The front bearing of a motor must stay against its shoulder when the shaft is pushed inward with 150 N. I need the piece that holds it from behind.

Datum is the bearing's rear face. The outer ring is 52 across outside and 45 inside; only that ring may be touched, since the seal and inner ring lie within it. The shield's hub ends 0.15 short of the bearing. A shaft shoulder 31 across turns in the middle. Three M4 screws come through the shield from the front, on a 71 circle at 120° steps, and reach 4 past the datum; nobody can get a spanner behind. Within 45 of the axis, the winding and its insulation start 7 behind the datum; further out they come closer. Oil-free space inside a sealed motor. 10,000 a year.

Since no tool reaches behind, the threads must be in this piece, and they set its thickness: 4 mm gives an M4 screw one diameter of thread, ends flush with the screw tips, and leaves 3 mm to the winding.

It is a flat S355 plate, blanked in one stroke, then drilled, tapped and zinc plated. Aluminium would be a poor thread at this depth.

The bore is 45, the inside of the outer ring, so the plate covers that ring's full face and touches nothing that turns. The disc is 62 across, with three lobes 13 wide round the screws, which leave 4.5 mm of metal beside each thread. Fillets of 4 mm blend them in.

The plate lands on the bearing before it can reach the hub, so the screws clamp the ring first. They don't put all their force there: reckoned as a ring twisted over the bearing's edge, the plate lets its lobes touch the hub at roughly 0.7 kN a screw, while a fully tightened M4 pulls about 4 kN, and the hub shares the rest. If the bearing is 0.12 narrow, only 0.03 of the gap is left and the lobes touch at a fifth of that force. The three screws then still press the ring with about 400 N, against a push of 150 N.

The model, in CadQuery:

```python
"""Bearing retainer."""

import math
import cadquery as cq

RETAINER_PCD = 71
RETAINER_T, RETAINER_D, RETAINER_BORE, RETAINER_LOBE = 4, 62, 45, 13


def polar(r, angle):
    return r * math.cos(math.radians(angle)), r * math.sin(math.radians(angle))


def bolt_circle(pcd, count, start=0):
    return [polar(pcd / 2, start + 360 * k / count) for k in range(count)]


RETAINER_SCREWS = bolt_circle(RETAINER_PCD, 3)


def retainer_blank():
    lobes = (
        cq.Workplane("XY")
        .pushPoints(RETAINER_SCREWS)
        .circle(RETAINER_LOBE / 2)
        .extrude(RETAINER_T)
    )
    return (
        cq.Workplane("XY")
        .circle(RETAINER_D / 2)
        .extrude(RETAINER_T)
        .union(lobes)
        .edges("|Z")
        .fillet(4)
    )


retainer = (
    retainer_blank()
    .faces(">Z")
    .workplane(origin=(0, 0, 0))
    .hole(RETAINER_BORE)
    .pushPoints(RETAINER_SCREWS)
    .hole(4)  # M4
)

result = retainer
```
